- Closes the bay for two AAA cells in a baby toy's back. It may open only with a tool, and its screw must stay with it.
- Datum: middle of the recess's lower edge, on the shell's outer face; depths run inward.
- Recess: 54.4 wide, 29.6 high, 1.8 deep, corners R2.2. On top is a round lobe, 9.4 across, centred 34.4 up.
- Below the recess the shell is 2 mm thick. Behind it are two pockets, 8.8 wide, centred 16 either side, open into the recess for 3.4 up, reaching 2.6 down and 6 deep.
- In the lobe: a well, 9.2 across, down to an M3 thread whose face is 4.4 deep, with a screw-retaining washer, 8 across and 0.5 thick, on it. The screw is M3 × 6, head 5.6 × 2.4.
- The cells come to 2.25 deep.
- Drops, dribble, a parent in a hurry. 100,000 a year.

One screw has to hold the whole door, so the other edge hooks in. Two hooks, 8 mm wide, reach 1.6 mm behind the shell below the recess with 0.1 mm to spare. The door goes in foot first and swings shut.

The plate is 1.8 mm thick, flush with the shell and 0.45 mm clear of the cells, with 0.2 mm all round. At the lobe a cup 8.6 mm across sinks the screw: a 6.2 mm counterbore over a 1.4 mm floor leaves the head 0.1 mm below the surface, where small fingers can't grip it. The floor ends on the washer, which grips the thread and keeps the screw in the open door.

ABS matches the shell around it. The hooks' toes point down, across the pull, so the mould parts on them: one half rises past the door's foot to the toes' outer faces, 0.3 mm beyond the door's inner face, and no slide is needed.

The model, in CadQuery:

```python
"""Cell door. Two hooks at its foot, and a sunk screw at its top.
The brief's datum lies at (0, 26, 27.6); y runs out through the toy's back, and z up."""

import cadquery as cq

FRONT = -1
BACK = 1
WALL = 2.0
TORSO_DEPTH = {FRONT: 28, BACK: 26}
DOOR_T, DOOR_W, DOOR_FOOT, DOOR_TOP, DOOR_LUG_Z, DOOR_LUG_D = 1.8, 54, 27.8, 57, 62, 9
HOOK_X, HOOK_W, HOOK_L, HOOK_T = 16, 8, 1.8, 1.4
DOOR_SCREW_Y = 23.5
DOOR_CUP_FLOOR = 1.4
DOOR_Y = TORSO_DEPTH[BACK]

door = (
    cq.Workplane("XZ", origin=(0, DOOR_Y, (DOOR_FOOT + DOOR_TOP) / 2))
    .rect(DOOR_W, DOOR_TOP - DOOR_FOOT)
    .extrude(DOOR_T)
    .edges("|Y")
    .fillet(2)
)
lug = (
    cq.Workplane("XZ", origin=(0, DOOR_Y, DOOR_LUG_Z - DOOR_LUG_D / 2))
    .slot2D(2 * DOOR_LUG_D, DOOR_LUG_D, 90)
    .extrude(DOOR_T)
)
cup = (
    cq.Workplane("XZ", origin=(0, DOOR_SCREW_Y - DOOR_CUP_FLOOR, DOOR_LUG_Z))
    .circle((DOOR_LUG_D - 0.4) / 2)
    .extrude(-(DOOR_Y - DOOR_SCREW_Y))
)
door = (
    door.union(lug)
    .union(cup)
    .copyWorkplane(cq.Workplane("ZX", origin=(0, DOOR_Y, DOOR_LUG_Z)))
    .pushPoints([(0, 0)])
    .cboreHole(3.2, 6.2, DOOR_Y - DOOR_SCREW_Y)
)

hook_back = DOOR_Y - WALL - 0.1
hook_front = hook_back - HOOK_T
for x in (HOOK_X, -HOOK_X):
    hook = (
        cq.Workplane("YZ", origin=(x, 0, 0))
        .polyline([
            (DOOR_Y - DOOR_T, DOOR_FOOT),
            (DOOR_Y - DOOR_T, DOOR_FOOT + HOOK_T),
            (hook_front, DOOR_FOOT + HOOK_T),
            (hook_front, DOOR_FOOT - HOOK_L),
            (hook_back, DOOR_FOOT - HOOK_L),
            (hook_back, DOOR_FOOT),
        ])
        .close()
        .extrude(HOOK_W / 2, both=True)
    )
    door = door.union(hook)

result = door
```
